Between a robot vehicle's rear axle shaft and its wheel sits this part. From the wheel's mid-plane, the shaft has a shoulder 10 mm inboard, then a 20 mm journal to 35 mm outboard and an M16 thread beyond, where a washer and nut clamp the hub. A 6 mm key lies from 5 mm inboard to 31 mm outboard. The wheel seats 35 mm outboard, centres on a 46 mm bore, and is held by five M8 screws on a 62 mm circle that reach 9 mm past its seat. Peak torque is 65 N m from the drive and 78 N m from the brake (6 N m through a 26:1 gearbox, shared by two wheels), and bumps load the wheel with 1.2 kN. The axle's housing ends 3 mm inboard of the shoulder. It runs in wet and grit; 120 a year.

C45 bar, turned, suits 120 a year and holds a key and threads without inserts.

The bore is 49 mm long, from the shoulder to 39 mm outboard. It has to pass 35 mm, where the journal ends, or the washer would stop on the journal's end and leave the hub loose. That last 4 mm also forms the pilot, 45.9 mm across, on which the wheel centres.

The brake's torque puts 78 / 0.010 = 7.8 kN on the key. Over 30 mm of straight flank, about 2.5 mm high, that is 104 MPa, which C45 bears easily. The 50 mm barrel leaves 12 mm of steel outside the keyway.

The flange is 80 mm across and 10 mm thick, so the screws' 9 mm are all in thread and none sticks out behind. The keyway is broached right through, and the part is zinc plated.

The part in CadQuery (millimetres):

```python
"""Rear hub."""

import cadquery as cq

SPOKES = 5
WHEEL_FACE = 35
WHEEL_PCD = 62
WHEEL_PILOT = 46
HUB_FLANGE_D, HUB_FLANGE_T, HUB_BARREL_D, HUB_NOSE = 80, 10, 50, 4
REAR_HUB_BACK = -10
HALF_SHAFT_D = 20
HUB_KEY = (6, 36)
HUB_KEYWAY = 2.8


def hub_outside(back):
    """From the back face round to the pilot's tip."""
    barrel, flange_r, pilot, under = HUB_BARREL_D / 2, HUB_FLANGE_D / 2, WHEEL_PILOT / 2 - 0.05, WHEEL_FACE - HUB_FLANGE_T
    return [
        (barrel - 1, back),
        (barrel, back + 1),
        (barrel, under),
        (flange_r, under),
        (flange_r, WHEEL_FACE),
        (pilot, WHEEL_FACE),
        (pilot, WHEEL_FACE + HUB_NOSE - 0.5),
        (pilot - 0.5, WHEEL_FACE + HUB_NOSE),
    ]


r, nose = HALF_SHAFT_D / 2, WHEEL_FACE + HUB_NOSE
bore = [(r + 0.5, nose), (r, nose - 0.5), (r, REAR_HUB_BACK + 0.5), (r + 0.5, REAR_HUB_BACK)]

hub = (
    cq.Workplane("XZ")
    .polyline(hub_outside(REAR_HUB_BACK) + bore)
    .close()
    .revolve(360, (0, 0), (0, 1))
    .copyWorkplane(cq.Workplane("XY", origin=(0, 0, WHEEL_FACE)))
    .polarArray(WHEEL_PCD / 2, 0, 360, SPOKES)
    .hole(8, HUB_FLANGE_T)
)

# DIN 6885 keyway
keyway = cq.Workplane("XY").box(r + HUB_KEYWAY, HUB_KEY[0], 4 * nose, centered=(False, True, True))

result = hub.cut(keyway)
```
